Design the hub of a small aircraft's nose wheel, which is free to roll and has no brake.

- Tyre: foam-filled, 106 mm outside and 36 mm wide. Its 48 mm bore is stretched over the hub, and its bead is 24 mm wide. It must not creep off sideways.
- Bearings: two 608-2RS (8 × 22 × 7 mm). Their outer faces lie 26 mm apart, and a 12 mm long, 12 mm thick spacer keeps their inner rings apart on the axle.
- The fork's cheeks are 42 mm apart.
- Load: 720 N upward at the strut's full travel, and 170 N sideways when steering under braking.
- Speed: 4,500 rpm at touchdown.
- Wet and gritty runways.
- One in each aircraft, 40 a year.

A solid tyre that stretches needs no split rim, so the hub is one piece, turned from 6061-T6 in two chuckings and anodised.

The rim is 50 mm, so the 48 mm tyre grips it by its own tension. Flanges of 56 mm stand 3 mm higher on both sides of the 24 mm bead. They hold the tyre against side force, yet it can still be stretched over them. The hub is 30 mm wide and leaves 6 mm to each cheek.

Each bearing is pressed into a 21.99 mm seat against a shoulder. The shoulders are 12 mm apart, like the spacer, so inner and outer rings line up and nothing is forced sideways. Between them the bore is 19 mm, clear of the spacer. The shoulders thus set the bearings' outer faces to 12 + 2 × 7 = 26 mm, flush with the floor of a 42 mm recess, 2 mm deep, in each side of the hub.

Behind its 0.5 mm lead-in each seat is 6.5 mm long. At 720 N the seats bear 720 / (2 × 22 × 6.5) = 2.5 MPa. The side force acts at the tyre's foot, 53 mm from the axle, and the bearings' middles are 19 mm apart, so it adds 170 × 53 / 19 = 474 N to one of them. Should both loads come at once, that seat bears (360 + 474) / (22 × 6.5) = 5.8 MPa, which is still little for 6061-T6.

The model, in build123d:

```python
"""Nose hub."""

from build123d import *

NOSE_HUB = (50, 56, 30, 42, 26)
NOSE_BEARING = (8, 22, 7)
RIM_FLANGE = 3


def turned(profile):
    """A round piece about z from its outline, given as diameter and z."""
    with BuildPart() as part:
        with BuildSketch(Plane.XZ):
            Polygon(*[(d / 2, z) for d, z in profile], align=None)
        revolve(axis=Axis.Z)
    return part.part


def hub_bore(hub, bearing):
    """Half of a hub's inside, from its face to its middle: recess, lead-in, bearing seat and shoulder."""
    _, _, width, recess, seats = hub
    seat = bearing[1] - 0.01  # M7
    return [(recess, width / 2), (recess, seats / 2), (seat + 1, seats / 2), (seat, seats / 2 - 0.5), (seat, seats / 2 - bearing[2]), (bearing[1] - 3, seats / 2 - bearing[2])]


hub = NOSE_HUB
bearing = NOSE_BEARING

rim, flange, width, *_ = hub
half = [(rim, width / 2 - RIM_FLANGE), (flange, width / 2 - RIM_FLANGE), (flange, width / 2 - 0.5), (flange - 1, width / 2), *hub_bore(hub, bearing)]

result = turned(half + [(d, -z) for d, z in half[::-1]])
```
